- Carries one free-rolling rear wheel below the high axle beam of a carrier that straddles a crop ridge.
- Datum: the machine's middle at ground level; x outward, z up.
- The beam is 80 mm high and 40 mm wide, with its top at z = 635. Its end face slopes from x = 754 at the top to x = 775 at the bottom.
- A separate 3 mm cap, welded in flush, closes the leg's mouth at the top.
- The wheel's stub axle sits in an upright plate, 50 mm wide, whose inner face is at x = 857 and whose lower edge is at z = 240.
- The wheel's centre is at x = 965, z = 270.
- Loads at that centre: 1.6 kN up, together with 2.8 kN backward when a stone blocks the wheel.
- Keep x below 700 free for the crop.
- The beam rocks 8° each way about a pivot at x = 0, z = 595. The leg must then stay clear of the loaded deck, whose underside is at z = 766 before it sags.
- 60 a year, for use in mud and rain.

A blocked wheel decides the section. The 2.8 kN acts 285 mm below the beam, which is 0.8 kN m. In a 40 × 40 × 3 tube, 4.7 cm³, that is 171 MPa. The wheel load adds 58 MPa and the twist brings the combined stress to about 250 MPa, under the 355 MPa of S355. A square tube takes bending both ways and twist, and its flat sides meet the beam squarely.

The leg splays 15°, following the beam's end face and leading out to the wheel. Its top is mitred level, flush with the beam's top. When the beam rocks 8°, the leg's outer top corner, at x = 795, rises from z = 635 to 595 + 795 sin 8° + 40 cos 8° = 745, which leaves 21 mm for the deck's sag.

At the bottom an upright cut makes a seat about 150 mm long for the axle plate, so the weld is long where the load enters. That cut is too steep for the saw, so it is milled. The tube's own square end blunts the lower tip by about 1 mm, which keeps it from burning away in the weld.

The part in FreeCAD (millimetres):

```python
"""Rear leg. The origin lies on its centre line at the top; z runs down along the leg, and x points outward across it."""

import math
import FreeCAD as App
import Part
from FreeCAD import Vector

LEG = 40  # square tube of the legs
WALL = 3
BEAM_X, SPLAY = 795, 15
LEG_CUT_X = 857
LEG_TOP = BEAM_X - LEG / 2 / math.cos(math.radians(SPLAY))  # x of the leg's centre line at its top


def rounded_bar(w, r, z0, z1):
    """Square bar along z with rounded long edges."""
    bar = Part.makeBox(w, w, z1 - z0, Vector(-w / 2, -w / 2, z0))
    return bar.makeFillet(r, [e for e in bar.Edges if e.BoundBox.ZLength > (z1 - z0) / 2])


LEG_CUT = (LEG_CUT_X - LEG_TOP) / math.sin(math.radians(SPLAY))  # the upright cut crosses the rear leg's centre line
LEG_END = LEG_CUT + 70

# Cold-formed tube along z
tube = rounded_bar(LEG, 2 * WALL, -LEG, LEG_END + LEG).cut(
    rounded_bar(LEG - 2 * WALL, WALL, -2 * LEG, LEG_END + 2 * LEG)
)

# side view of the leg's ends, wider than the tube
slope = math.tan(math.radians(SPLAY))
outline = Part.makePolygon([
    Vector(-LEG, -LEG, -LEG * slope),
    Vector(LEG, -LEG, LEG * slope),
    Vector(LEG, -LEG, LEG_CUT - LEG / slope),  # upright seat of the axle plate
    Vector((LEG_CUT - LEG_END) * slope, -LEG, LEG_END),
    Vector(-LEG, -LEG, LEG_END),
    Vector(-LEG, -LEG, -LEG * slope),
])
envelope = Part.Face(outline).extrude(Vector(0, 2 * LEG, 0))

result = tube.common(envelope)
Part.show(result)
```
